- One of four feet on which a drone's 20 L plastic tank stands when it has been lifted out for washing or filling.
- It fits over a round plastic boss under the tank's floor: 24 mm across and 11 mm high, with an M5 thread on its axis that is open from below.
- Datum is the tank's floor. Fittings between the feet reach 22 mm below it and mustn't touch the ground.
- Full tank: 21.8 kg, so 53 N a foot standing level. Set down on two feet, 107 N each.
- Concrete, gravel and truck beds; pesticide and washing water.
- 2,000 a year.

The foot has to keep the fittings off the ground and soften the set-down, so it is a block of EPDM, compression-moulded. It is 46 mm high, which leaves 24 mm under the lowest fitting.

The body tapers from 38 mm at the floor to 30 mm at the ground, and so leaves the mould freely. A socket 24.2 mm wide at its bottom and 24.8 mm at its mouth takes the boss, which bears the sideways push. The screw only has to hold the foot on.

Under the boss is a 5 mm web with a 5.5 mm hole for an M5 screw. The recess below it is 17 mm wide at the web, room for the head and a driver, and the head sits some 27 mm above the ground.

The sole is a ring with a rounded outer edge, about 188 mm² flat. On two feet that makes 107/188 = 0.57 MPa, and the rounded edge adds area as it gives.

CAD program (FreeCAD, mm):

```python
"""Tank foot."""

import FreeCAD as App
import Part
from FreeCAD import Vector

FOOT_D = 38
FOOT_TIP_D = 30
FOOT_H = 46
FOOT_WEB = 5
BOSS_D = 24
BOSS_H = 11
ALONG_Z = Vector(0, 0, 1)


def turned(corners):
    """A solid of revolution from corners (radius, height)."""
    points = [Vector(r, 0, z) for r, z in corners]
    face = Part.Face(Part.makePolygon(points + points[:1]))
    return face.revolve(Vector(0, 0, 0), ALONG_Z, 360)


def rim(shape, radius, height):
    """The circular edges of a given radius and height."""
    return [e for e in shape.Edges
            if isinstance(e.Curve, Part.Circle)
            and abs(e.Curve.Radius - radius) < 1e-4
            and abs(e.Curve.Center.z - height) < 1e-4]


def make_tank_foot():
    seat, web = BOSS_D / 2, -BOSS_H - FOOT_WEB
    foot = turned([(2.75, -BOSS_H), (seat + 0.1, -BOSS_H), (seat + 0.4, 0), (FOOT_D / 2, 0), (FOOT_TIP_D / 2, -FOOT_H),
                   (FOOT_TIP_D / 2 - 5.5, -FOOT_H), (FOOT_TIP_D / 2 - 6.5, web), (2.75, web)])
    foot = foot.makeFillet(3, rim(foot, FOOT_TIP_D / 2, -FOOT_H))
    foot = foot.makeFillet(2, rim(foot, FOOT_TIP_D / 2 - 6.5, web))
    return foot


result = make_tank_foot()
Part.show(result)
```
